Inside a dry underwater hull, the control electronics need a platform over a battery.
- The datum is the platform's top face at the bay's centre; x runs along the hull.
- Two 6 mm discs, 268 mm apart, hold it at its ends; spacers set their distance. Each has slots 18.6 × 4.3 mm at y = ±12 and ±36 mm, centred 2 mm below the datum. At the −x disc, the next bay uses those at +36 and −12.
- Runners on both sides leave 138 mm of width. The battery's top is 9 mm below the datum.
- Computer, 380 g: M3 screws at (3, −8) and (121, −8).
- Converter, 110 g: M3 screws at (−90, −32) and (−22, −32).
- Circuit board: four press-in spacers of 4.2 mm, at x = −52 ± 35.5 and y = 19 ± 22.5.
- The battery's 14 mm plug comes up at (−117, 0).
- All screws go in from above. Five a year.

Everything sits on one level, so a flat plate will do: 4 mm aluminium, laser-cut, with no bends. It is 128 mm wide, which leaves 5 mm to the runners on each side, and clears the battery by 5 mm.

Two 18 mm tabs at each end hook into the discs, so the tray needs no screws of its own. They are staggered, at +36 and −12 mm on one end and −36 and +12 mm on the other. The next bay's tray can then use the same disc at its full thickness. Tabs and body are 0.3 mm short at each end, so that the tray can't hold the discs apart.

The units' holes are tapped M3 right through, as nuts underneath couldn't be reached over the battery. The spacers' holes are reamed to 4.18 mm for a light press. All of them are drilled in a jig after cutting. A 22 mm opening passes the battery's plug.

The part in CadQuery (millimetres):

```python
"""Control tray."""

import cadquery as cq

FLANGE_EAR = 4  # from the end of a bought unit to its screws
DISC_T = 6
BAY_L = 268
TRAY_T = 4
TRAY_W = 128
TABS_Y, TAB_W, TAB_PLAY = (36, -12), 18, 0.3  # staggered, so that the tabs of both bays go right through the middle disc
BATTERY_PLUG_X = 117
PLUG_HOLE_D = 22
CONVERTER = (76, 40, 18)
COMPUTER = (126, 84, 22)
CONVERTER_AT, COMPUTER_AT = (-56, -32), (62, -8)
STANDOFF_D = 4.2
SAFETY_BOARD, SAFETY_BOARD_AT = (80, 54), (-52, 19)
EAR_THREAD = 3  # threads are plain, at the major diameter


def board_holes(board, place):
    x, y = board[0] / 2 - 4.5, board[1] / 2 - 4.5
    return [(place[0] + a, place[1] + b) for a in (-x, x) for b in (-y, y)]


def ears(unit, place):
    return [(place[0] + side * (unit[0] / 2 - FLANGE_EAR), place[1]) for side in (-1, 1)]


tray = (
    cq.Workplane("XY")
    .rect(BAY_L - 2 * TAB_PLAY, TRAY_W)
    .extrude(-TRAY_T)
    .pushPoints([(side * BAY_L / 2, side * y) for side in (-1, 1) for y in TABS_Y])
    .rect(2 * (DISC_T - TAB_PLAY), TAB_W)
    .extrude(-TRAY_T)
)

result = (
    tray.faces(">Z")
    .workplane(origin=(0, 0, 0))
    .pushPoints([(-BATTERY_PLUG_X, 0)])
    .hole(PLUG_HOLE_D)
    .pushPoints(board_holes(SAFETY_BOARD, SAFETY_BOARD_AT))
    .hole(STANDOFF_D - 0.02)
    .pushPoints(ears(CONVERTER, CONVERTER_AT) + ears(COMPUTER, COMPUTER_AT))
    .hole(EAR_THREAD)
)
```
